Along each outer side of a pallet robot, a beam supports the deck's edge and holds the outer end of a wheel rocker's pin.

Requirements, from the beam's middle (x), its inner face (y, outward) and the floor (z):
- It stands on the base plate at z = 50 and carries the deck at z = 166. M5 deck screws come down at y = 23, at x = -450, 30 and 450 on one side of the robot, and mirrored in x on the other.
- The side panel's inner face is at y = 38. The space inward of y = 0 belongs to the wheels.
- The pin is 16 in diameter, at x = 315 on one side and -315 on the other, z = 95. It brings up to 2.5 kN.
- Behind the beam are eleven rail screws at z = 133, pitch 90. The middle one is at x = 12, or -12 on the other side. They have 4 mm hex sockets, and a driver must reach them in the finished frame by a way 14 mm wide.
- The corner pieces leave 1,030 of length.
- 400 a year, two per robot.

One bend gives both functions: a 116 mm web carries the deck's height, and a 38 mm flange at the top turns outward under the deck's edge, which leaves the wheel bay free. The sheet is 4 mm S235, laser-cut, with a 4 mm inside radius. The pin's pressure in it is 2,500 / (16 × 4) = 39 MPa.

The same piece serves both sides. It has a pin hole at x = 315 and another at -315, and four clinch-nut holes that cover both patterns of deck screws. Each driver's way is a slot 38 x 14 mm, so it reaches a screw 12 mm to either side of its middle.

At 1,020 mm the beam fits between the corners. The end rail screws lie beyond it and need no slots.

The model, in CadQuery:

```python
"""Side beam. Folded girder behind a side panel, alike at both ends. Its slots are a driver's way to the rail's screws."""

import cadquery as cq

LENGTH = 1350
HALF = 570
MID = LENGTH / 2
BASE_Z = 50
DECK_Z, DECK_T = 170, 4
FRAME_Z = DECK_Z - DECK_T
PANEL_T = 2
BAY_OUT = 530
SIDE_BEAM_T, SIDE_BEAM_HALF = 4, 510
OUTER_SCREW_Y = HALF - 17
OUTER_SCREW_X = (225, 705, 1125)  # from the robot's front, the same on both sides; the beam is turned round on one, which mirrors them
RAIL_Z = 133
RAIL_SCREW_PITCH, DRIVER_WAY = 90, 14
RAIL_SCREW_X = [112] + [147 + RAIL_SCREW_PITCH * k for k in range(13)] + [1282, 1314, 1334]
ROCKER_PIVOT = (315, 95)
PIN_D = 16
CLINCH_HOLE = {3: 4.2, 4: 5.4, 5: 6.4}

off = (RAIL_SCREW_X[1] - MID) % RAIL_SCREW_PITCH
flange_y = HALF - PANEL_T - BAY_OUT
bend = 2 * SIDE_BEAM_T  # outside radius; the inside one is the sheet's thickness

beam = (
    cq.Workplane("YZ")
    .moveTo(flange_y, FRAME_Z)
    .lineTo(bend, FRAME_Z)
    .tangentArcPoint((0, FRAME_Z - bend), relative=False)
    .lineTo(0, BASE_Z)
    .lineTo(SIDE_BEAM_T, BASE_Z)
    .lineTo(SIDE_BEAM_T, FRAME_Z - bend)
    .tangentArcPoint((bend, FRAME_Z - SIDE_BEAM_T), relative=False)
    .lineTo(flange_y, FRAME_Z - SIDE_BEAM_T)
    .close()
    .extrude(SIDE_BEAM_HALF, both=True)
)

stations = {s * (x - MID) for x in OUTER_SCREW_X for s in (-1, 1)}
beam = (
    beam.copyWorkplane(cq.Workplane("XY", origin=(0, 0, FRAME_Z)))
    .pushPoints([(x, OUTER_SCREW_Y - BAY_OUT) for x in sorted(stations)])
    .hole(CLINCH_HOLE[5], SIDE_BEAM_T)
)
beam = (
    beam.copyWorkplane(cq.Workplane("XZ"))
    .pushPoints([(s * ROCKER_PIVOT[0], ROCKER_PIVOT[1]) for s in (-1, 1)])
    .hole(PIN_D + 0.3, SIDE_BEAM_T)
)
beam = (
    beam.copyWorkplane(cq.Workplane("XZ", origin=(0, 0, RAIL_Z)))
    .rarray(RAIL_SCREW_PITCH, 1, 11, 1)
    .slot2D(2 * off + DRIVER_WAY, DRIVER_WAY)
    .cutBlind(-SIDE_BEAM_T)
)

result = beam
```
